Under a raft's deck, ball floats are threaded on two 12 mm axles, and each axle needs three hangers. That is 30 a year.

Take the axle's centre as the datum. The deck's underside is 112 mm above it, and the 3 mm deck has two 6.6 mm holes over each hanger, 60 mm apart, square to the axle. The floats' ends stand 43 mm either side of the hanger's middle plane; spacers will fill whatever you leave.

In the water each float pushes up with about 90 N, which brings up to 125 N on the middle hanger. When the raft is lifted out, the floats hang from it instead, at 0.95 kg each. The hanger is always wet and sees sun at the edges.

The main load pushes the hanger up against the deck, so the screws carry only the floats' weight during a lift. That suits a plain plastic plate. HDPE of 20 mm does not corrode, just floats and can hold a thread, and a router cuts the whole outline without a tool to pay for.

The plate is 100 mm wide at the deck, which steadies it against tipping, and narrows to 40 mm below the axle. A window leaves two legs about 20 mm wide. At 125 N they see 125 / (2 x 20 x 20) = 0.16 MPa. Between axle hole and window 11.7 mm of material remains to take the push.

The axle hole is 12.5 mm, so that the axle threads through three hangers in line. Two M6 threads, 22 mm deep, go into the top edge 60 mm apart; the depth makes up for the soft plastic.

The part in build123d (millimetres):

```python
"""Float hanger, drawn lying flat: the axle's centre is at x = y = 0, the deck lies toward +y, and the thickness runs from z = 0 to 20."""

from build123d import *

DECK_T = 3
BALL_Z = -115
AXLE_D, HANGER_W, HANGER_T, HANGER_PITCH = 12, 100, 20, 60
FRONT = (0, -1, 0)
UP = (0, 0, 1)
SIDES = (-1, 1)


def spot(origin, z_dir=UP, x_dir=None):
    return Plane(origin, x_dir=x_dir, z_dir=z_dir).location


def turned(*corners):
    """The solid that an outline of (radius, z) corners sweeps about Z."""
    with BuildPart() as part:
        with BuildSketch(Plane.XZ):
            Polygon(*corners, align=None)
        revolve(axis=Axis.Z)
    return part.part


def hole(at, along, d, depth, tap=0, tap_depth=0):
    return {"at": tuple(at), "along": tuple(along), "d": d, "depth": depth, **({"tap": tap, "tap_depth": tap_depth} if tap else {})}


def drilled(holes):
    """What the drills and taps of these holes take away."""
    cuts = []
    for h in holes:
        r = h["d"] / 2
        mouth = [(h["tap"] / 2, -1), (h["tap"] / 2, h["tap_depth"]), (r, h["tap_depth"])] if "tap" in h else [(r, -1)]
        if "countersink" in h:
            mouth = [(h["countersink"] / 2 + 1, -1), (r, h["countersink"] / 2 - r)]
        cuts.append(spot(h["at"], h["along"]) * turned((0, -1), *mouth, (r, h["depth"]), (0, h["depth"] + 0.6 * r)))
    return cuts


def rounded(corners, radius):
    with BuildSketch() as sketch:
        Polygon(*corners, align=None)
        fillet(sketch.vertices(), radius)
    return sketch.sketch


HANGER_DROP = -DECK_T - BALL_Z
HANGER_HOLES = [hole((k * HANGER_PITCH / 2, HANGER_DROP, HANGER_T / 2), FRONT, 5, 27, 6, 22) for k in SIDES]


def hanger_outline():
    with BuildSketch() as hanger:
        add(rounded([(-20, -22), (20, -22), (HANGER_W / 2, HANGER_DROP - 45), (HANGER_W / 2, HANGER_DROP), (-HANGER_W / 2, HANGER_DROP), (-HANGER_W / 2, HANGER_DROP - 45)], 5))
        Circle(AXLE_D / 2 + 0.25, mode=Mode.SUBTRACT)
        add(rounded([(-12, 18), (12, 18), (25, 54), (-25, 54)], 6), mode=Mode.SUBTRACT)
    return hanger.sketch


outline = hanger_outline()
thickness = HANGER_T
holes = HANGER_HOLES

with BuildPart() as part:
    extrude(outline, amount=thickness, dir=UP)
    if holes:
        add(drilled(holes), mode=Mode.SUBTRACT)

result = part.part
```
